This plate hangs under a customer's frame and carries a delta robot's three arm drives and central drive. 40 a year.

Positions are (outward, anticlockwise from above) in mm from the centre, for arms at 90°, 210° and 330°.
- Frame, on top: M16 at (166, -115), (245, -115), (405, -115), (162, 52), (239, 52). No bracket or stop block screw may stand above this face.
- Drive bracket, below: M10 screws from above at 174, 208, 264 and 400 outward, 8 mm dowels at 191 and 378, all at -70.
- Stop block, below: M10 from above at (204, 0), (278, 0).
- Arms: each is an 85 mm tube centred on 0, which turns about an axis 325 outward and 98 mm under the plate, and swings up past the plate to 50° above level.
- Central drive, on top: 129.9 mm spigot, 12 mm long; M8 screws entering 14.5 mm at (-124, ±71), (65, ±71), on the 330° arm only.
- Load: 1100 N m at each bracket in an emergency stop.
- An earth connection is needed. Keep it light; it is wiped down daily.

The plate has to join many faces accurately at low mass, so I mill it from 28 mm 6061 and anodise it. Three lobes follow the bolt groups, and a notch in each lets its arm swing up, with 5.5 mm between lobe and tube.

The bracket's end screws are 226 mm apart, so 1100 N m puts about 4.9 kN on them. Their heads sit in 11 mm counterbores, 1 mm below the frame face, with 17 mm of plate under them. The central drive's M8 threads are 18 mm deep, and their drill holes stop 6 mm short of the underside.

Two pockets per arm, 20 mm deep, lie between the screws and save about 1.7 kg. They leave an 8 mm floor and at least 6 mm of wall beside the counterbores. The 130 mm centre hole locates the drive's spigot. An M8 thread in the front edge takes the earth screw; it is masked during anodising so that it conducts.

CAD program (build123d, mm):

```python
"""Head plate."""

from math import cos, radians, sin, tan
from build123d import *

ARM_WAYS = (90, 210, 330)
SHOULDER_RADIUS = 325
CENTRE_WAY = ARM_WAYS[2]  # the central drive is aligned with this arm
PITCH = {3: 0.5, 4: 0.7, 5: 0.8, 6: 1, 8: 1.25, 10: 1.5, 12: 1.75}
TAP_DRILL = {3: 2.5, 4: 3.3, 5: 4.2, 6: 5, 8: 6.8, 10: 8.5, 12: 10.2}
CLEARANCE = {3: 3.4, 4: 4.5, 5: 5.5, 6: 6.6, 8: 9, 10: 11, 12: 13.5}
COUNTERBORE = {4: 8, 5: 10, 6: 11, 8: 15, 10: 18}
LEAD_IN = 0.5
EASY = 0.03  # on the bore that a dowel slips into
DOWEL = 8
PLATE_THICK = 28
PLATE_HOLE = 130
PLATE_LOBE, PLATE_NOTCH = 428, 325
PLATE_MOTOR_SIDE, PLATE_LOBE_SIDE, PLATE_FREE_SIDE = -138, -48, 80
PLATE_CORNER, PLATE_WAIST = 20, 300
MOUNT_HOLE = 17.5  # M16, to the buyer's frame
MOUNT_HOLES = [(166, -115), (245, -115), (405, -115), (162, 52), (239, 52)]
PLATE_POCKETS = [(237, -35, 146, 40), (325, -107, 124, 42)]  # middle, length, width
PLATE_POCKET_DEPTH, PLATE_POCKET_CORNER = 20, 12
PLATE_SCREW, PLATE_SCREW_SEAT = 10, 17
EARTH_SCREW, EARTH_ANGLE = 8, 262  # the way it points, out of the front waist; its thread is masked for anodising
BRACKET_OFFSET = 60
BRACKET_THICK = 20
BRACKET_SCREWS = (-151, -117, -61, 75)
BRACKET_DOWELS = (-134, 53)
STOP_SCREWS = (-121, -47)
CASE_BACK = -135
CASE_FRONT = 76
CASE_HALF = 82
CASE_POST = 11
CASE_SCREWS = [(x, y) for x in (CASE_BACK + CASE_POST, CASE_FRONT - CASE_POST) for y in (CASE_POST - CASE_HALF, CASE_HALF - CASE_POST)]
DOWN = (Align.CENTER, Align.CENTER, Align.MAX)


def polar(radius, angle):
    return radius * cos(radians(angle)), radius * sin(radians(angle))


def spun(point, angle):
    (x, y), (c, s) = point[:2], polar(1, angle)
    return (x * c - y * s, x * s + y * c, *point[2:])


def each_arm(points):
    return [spun(p, way) for way in ARM_WAYS for p in points]


def outline(corners, plane=Plane.XY, circle=None):
    """A sketch through the corners, joined to a circle (centre, radius) if there is one."""
    with BuildSketch(plane) as sketch:
        Polygon(*[c[:2] for c in corners], align=None)
        for u, v, *edge in corners:
            if edge:
                corner = sketch.vertices().sort_by_distance((u, v, 0))[0]
                fillet(corner, edge[0]) if edge[0] > 0 else chamfer(corner, -edge[0])
        if circle:
            with Locations(circle[0]):
                Circle(circle[1])
    return sketch.sketch


def on(way, points):
    """Places for holes that start at the points, on a face that looks along way."""
    return Locations(*[Plane(origin=p, z_dir=way) for p in points])


def level(points, z, way=1):
    return on((0, 0, way), [(x, y, z) for x, y in points])


def drilled(d, depth):
    Cylinder(d / 2, depth, align=DOWN, mode=Mode.SUBTRACT)


def sunk(d, top):
    Cone(d / 2, top / 2, (top - d) / 2, align=DOWN, mode=Mode.SUBTRACT)


def seat(d, depth):
    drilled(d, depth)
    sunk(d, d + 2 * LEAD_IN)


def tap_drill_depth(size, depth):
    return depth + 3 * PITCH[size]


def tapped(size, depth, blind=True):
    drilled(size, depth)
    if blind:
        drilled(TAP_DRILL[size], tap_drill_depth(size, depth))


def counterbored(size, depth, head_depth):
    drilled(CLEARANCE[size], depth)
    drilled(COUNTERBORE[size], head_depth)


WAIST_CORNER = (-PLATE_MOTOR_SIDE - PLATE_FREE_SIDE / 2) / cos(radians(30))
PLATE_OUTLINE = each_arm([(PLATE_LOBE, PLATE_MOTOR_SIDE, PLATE_CORNER), (PLATE_LOBE, PLATE_LOBE_SIDE, PLATE_CORNER), (PLATE_NOTCH, PLATE_LOBE_SIDE, PLATE_CORNER),
                          (PLATE_NOTCH, PLATE_FREE_SIDE, PLATE_CORNER), (WAIST_CORNER, PLATE_FREE_SIDE, PLATE_WAIST)])
BRACKET_LINE = -BRACKET_OFFSET - BRACKET_THICK / 2
PLATE_SCREWS = each_arm([(SHOULDER_RADIUS + x, BRACKET_LINE) for x in BRACKET_SCREWS] + [(SHOULDER_RADIUS + x, 0) for x in STOP_SCREWS])
PLATE_DOWELS = each_arm([(SHOULDER_RADIUS + x, BRACKET_LINE) for x in BRACKET_DOWELS])
PLATE_TAPS = [spun(p, CENTRE_WAY) for p in CASE_SCREWS]
EARTH_WAY = (*polar(1, EARTH_ANGLE), 0)
WAIST_CENTRE = spun((WAIST_CORNER + PLATE_WAIST * tan(radians(30)), PLATE_FREE_SIDE + PLATE_WAIST), ARM_WAYS[1])
EARTH_AT = (WAIST_CENTRE[0] - PLATE_WAIST * EARTH_WAY[0], WAIST_CENTRE[1] - PLATE_WAIST * EARTH_WAY[1], PLATE_THICK / 2)


def plate_pockets():
    with BuildSketch(Plane.XY.offset(PLATE_THICK)) as sketch:
        for r, t, length, width in PLATE_POCKETS:
            with Locations(*[Rot(0, 0, way) * Pos(r, t) for way in ARM_WAYS]):
                RectangleRounded(length, width, PLATE_POCKET_CORNER)
    return sketch.sketch


with BuildPart() as part:
    extrude(outline(PLATE_OUTLINE), PLATE_THICK)
    extrude(plate_pockets(), -PLATE_POCKET_DEPTH, mode=Mode.SUBTRACT)
    with level([(0, 0)], PLATE_THICK):
        seat(PLATE_HOLE, PLATE_THICK)
    with level(each_arm(MOUNT_HOLES), PLATE_THICK):
        drilled(MOUNT_HOLE, PLATE_THICK)
    with level(PLATE_SCREWS, PLATE_THICK):
        counterbored(PLATE_SCREW, PLATE_THICK, PLATE_THICK - PLATE_SCREW_SEAT)
    with level(PLATE_DOWELS, PLATE_THICK):
        drilled(DOWEL + EASY, PLATE_THICK)
    with level(PLATE_TAPS, PLATE_THICK):
        tapped(8, 18)
    with on(EARTH_WAY, [Vector(EARTH_AT) + Vector(EARTH_WAY)]):
        tapped(EARTH_SCREW, 17)

result = part.part
```
